A toy that clings to smooth walls by suction needs a seal along each long side of its belly, 400,000 strips a year. Measured from the body's middle plane and from the wall, the belly offers a 45 degree sloping land about 91 mm long, from 18.5 mm out and 3.2 mm up to 20.1 mm out and 1.6 mm up. When the fan starts, the body settles 0.4 mm closer. A tyre 18.8 mm across stands beside the strip, its inner face 22.4 mm out and its axle 14 mm from mid length; the other side's tyre stands diagonally opposite. The seal slides over paint, glass and tile at 0.25 m/s, holds about 700 Pa, and must not touch the tyre.

The seal has to follow the wall with almost no force of its own, so I use airtight coated cloth 0.2 mm thick, self-adhesive along its top. It is die-cut and creased, which needs no mould. The strip is 93 mm long. It leaves the land at 45 degrees and turns into a foot 2.5 mm wide, with a 0.6 mm radius at the crease; 2.2 mm of the foot lies flat. Because it flares outward, the higher pressure outside presses the foot on to the wall, and the slope flexes as the body settles.

The foot would reach 23.9 mm out, into the tyre. A shallow scallop, 36 mm long and 2.1 mm deep, is cut from its free edge at the axle. That leaves 0.4 mm of foot there and 0.6 mm to the tyre, or about 0.29 mm once the body has settled and pushed the foot outward; only the 2 mm of slope below the land is free to swing. The bend takes all but 0.07 mm of that foot, so it seals there on little more than a line. The gap shrinks along the tyre: once settled, the tyre reaches down to the cloth for 3.3 mm either way from the axle, and there the edge of a scallop 18 mm long would lie 0.27 mm farther out. That would leave 0.02 mm, which is finer than cloth can be cut and stuck, and the foot would rub on the tyre. At 36 mm the edge lies only 0.07 mm farther out, which leaves about 0.22 mm for cutting and sticking. The longer scallop also makes the narrowest stretch of foot about twice as long, so before the die is made, strips cut by knife must show that the belly still holds 700 Pa. The sloping part stays whole. The scallop lies off centre, but the tyres stand diagonally opposite, so the same strip turned half round fits the other side.

CAD program (build123d, mm):

```python
"""Side skirt."""

import math
from build123d import *

WHEEL_X = 14
DRAFT = 0.7
PLATE_L = 93
SKIRT_T, SKIRT_W, SKIRT_SLOPE = 0.2, 5.4, 45  # each strip flares from the belly's edge, and its foot lies on the wall
SKIRT_IN, CREASE_Y, CREASE_R = 0.2, 2.9, 0.6  # from the belly's edge: where it begins, and where it meets the wall
SCALLOP_L, SCALLOP_DEPTH = 36, 2.1  # where a tyre passes the side skirt; it is cut from the foot only


def lean(height, degrees=DRAFT):
    return height * math.tan(math.radians(degrees))


def turned(point, degrees):
    a = math.radians(degrees)
    return point[0] * math.cos(a) - point[1] * math.sin(a), point[0] * math.sin(a) + point[1] * math.cos(a)


def scallop_radius():
    return (SCALLOP_L**2 / 4 + SCALLOP_DEPTH**2) / (2 * SCALLOP_DEPTH)


def skirt_strip(length):
    """Its foot lies on z = 0, with the free edge on +y; y = 0 is where it meets the wall."""
    flare = (CREASE_Y - SKIRT_IN) / math.cos(math.radians(SKIRT_SLOPE))
    top, lift = Vector(turned((-flare, 0), -SKIRT_SLOPE)), Vector(turned((0, SKIRT_T), -SKIRT_SLOPE))
    with BuildPart() as strip:
        with BuildSketch(Plane.YZ):
            with BuildLine():
                FilletPolyline(top, (0, 0), (SKIRT_W - CREASE_Y, 0), radius=CREASE_R + SKIRT_T)
                FilletPolyline(top + lift, (lean(SKIRT_T, SKIRT_SLOPE / 2), SKIRT_T), (SKIRT_W - CREASE_Y, SKIRT_T), radius=CREASE_R)
                Line(top, top + lift)
                Line((SKIRT_W - CREASE_Y, 0), (SKIRT_W - CREASE_Y, SKIRT_T))
            make_face()
        extrude(amount=length / 2, both=True)
    return strip.part


with BuildPart() as strip:
    add(skirt_strip(PLATE_L))
    with Locations((-WHEEL_X, SKIRT_W - CREASE_Y - SCALLOP_DEPTH + scallop_radius())):
        Cylinder(scallop_radius(), 1, mode=Mode.SUBTRACT)

result = strip.part
```
